The pusher propeller of our drone must not rely on friction under its nut. Design the piece that passes the motor's torque to the propeller hub.

The motor shaft has a shoulder 14 mm across. From it stands a hexagon, 11 across flats and 3.7 long, and then the 8 mm shaft, on which a nut clamps the propeller. The hub is 34 across. Its front face has two holes of 3.1, 6.5 deep, on a 21 mm circle.

Torque peaks at 2.8 N m, at up to 7,200 rpm, outdoors. The propeller is changed after a knock, and the new one must slide on by hand. We need 150 a year.

Torque comes in through a hexagon and has to leave through two holes, so a flat disc with two pressed-in steel pins is enough. The pins share 2.8 N m over 21 mm, 133 N each. On a 3 mm pin in 4 mm of aluminium that is 11 MPa of bearing pressure on average. But the pins are 10 long and stand 6 mm into the hub, so the force acts some 5 mm from the middle of the disc's thickness, and tips them. This adds 133 x 5 x 6 / (3 x 4²) = 83 MPa at the mouth of the hole. The sum, 94 MPa, is about a third of the 276 MPa at which 6061-T6 yields.

The disc is 6061-T6, 30 across, laser-cut from 4 mm plate. The hexagon hole is 11.1 across flats, so it slides on by hand. A laser can be off by about 0.1 in such plate, which is all of this play, so the hexagon is wire-cut, with the discs in a stack. At 4 mm the disc is 0.3 thicker than the hexagon is long. The nut therefore clamps hub, disc and shoulder together, and not the end of the hexagon.

The pin holes are drilled and reamed to 2.97, because a laser-cut hole won't hold a press fit. They lie opposite flats of the hexagon, not corners, which leaves 3.5 mm of metal inside them and 3 mm outside.

The model, in CadQuery:

```python
"""Propeller driver. Its two pins turn the propeller, so that the nut only clamps."""

import math
import cadquery as cq

PLAY = 0.1


def sin(angle):
    return math.sin(math.radians(angle))


def cos(angle):
    return math.cos(math.radians(angle))


def circle(d, count, first=0):
    """Places on a bolt circle."""
    return [(d / 2 * cos(first + 360 * k / count), d / 2 * sin(first + 360 * k / count)) for k in range(count)]


DRIVER = (30, 4)
DRIVER_HEXAGON = 11
DRIVER_PINS = circle(21, 2, 90)
DRIVER_PIN = (3, 10)
PIN_PRESS = 0.03

result = (
    cq.Workplane("XY")
    .circle(DRIVER[0] / 2)
    .polygon(6, (DRIVER_HEXAGON + PLAY) / cos(30))
    .pushPoints(DRIVER_PINS)
    .circle((DRIVER_PIN[0] - PIN_PRESS) / 2)
    .extrude(DRIVER[1])
)
```
